A carriage on a floor track needs its two ends closed, and each end must also strike the track's end dampers. Measure down from the deck's underside and sideways from the centreline. The two dampers are 40 mm across, at ±25 mm and 48 mm down, and together push with 11 kN. The carriage straddles beams whose outer faces lie at ±143 mm; rack and switch cams on them rise to 27 mm down. Between the beams, the rack's teeth reach in to 55 mm from the centreline, and a cable chain lies 70.5 mm down. A bellows frame 362 mm wide, reaching 117 mm down, is held by M4 screws at ±174 mm, 20 and 105 mm down. Behind each end, the flanges of two side skirts lie against the deck's underside from ±168 mm outward. There is weld spatter; 80 are needed a year.

One plate can do both jobs if its outline follows what passes underneath. I cut it by laser from 12 mm S235 and weld it to the deck with fillets on both sides. The inner fillet stops at ±165 mm, because the skirts' flanges end only 0.5 mm from the plate.

The middle tab is 104 mm wide and reaches 68 mm down. It covers both dampers, clears the rack's teeth by 3 mm and stays 2.5 mm above the chain. Beside it the plate arches up to 24 mm down, 3 mm above rack and cams. The outer legs start at ±146 mm, 3 mm outside the beams, and carry four M4 threads for the bellows frame.

The tab's neck lies 24 mm above the dampers' axis: 11,000 x 24 / (104 x 12² / 6) = 106 N/mm². At the deck the lever is 48 mm. If the load has spread to 152 mm there, the stress is 145 N/mm², against a yield of 235.

The model, in CadQuery:

```python
"""Apron, drawn flat: X counts from the centreline and Y up from the floor, with the deck's underside at Y = 155; Z is the thickness."""

import cadquery as cq

FOOT_T = 15
FOOT_Z = 4
BEAM_Z = FOOT_Z + FOOT_T
BEAM_H = 85
SEAT_Z = BEAM_Z + BEAM_H
BLOCK_H = 36
RISER_T = 15.5
RISER_SEAT_DEPTH = 0.5
DECK_UNDER = SEAT_Z + BLOCK_H + RISER_T - RISER_SEAT_DEPTH
APRON_T = 12
STRIKER_Y, STRIKER_Z, ARCH_Y, ARCH_Z = 52, 87, 146, 131
BELLOWS_Z = 38
EAR_Y, EAR_SCREWS = 181, [(y, z) for y in (-174, 174) for z in (50, 135)]  # on the carriage, where a driver passes beside the pleats


def mirrored(half):
    """A closed outline from its half on the side of the positive first coordinate."""
    return half + [(-x, y) for x, y in reversed(half)]


def make_apron():
    half = [(STRIKER_Y, STRIKER_Z), (STRIKER_Y, ARCH_Z), (ARCH_Y, ARCH_Z), (ARCH_Y, BELLOWS_Z), (EAR_Y, BELLOWS_Z), (EAR_Y, DECK_UNDER)]
    return (
        cq.Workplane("XY")
        .polyline(mirrored(half))
        .close()
        .extrude(APRON_T)
        .edges("|Z")
        .filter(lambda e: STRIKER_Z - 1 < e.Center().y < ARCH_Z + 1)
        .fillet(4)
        .edges("|Z")
        .edges("<Y")
        .fillet(2)
        .faces(">Z")
        .workplane(origin=(0, 0, 0))
        .pushPoints(EAR_SCREWS)
        .hole(2 * 2)
    )


result = make_apron()
```
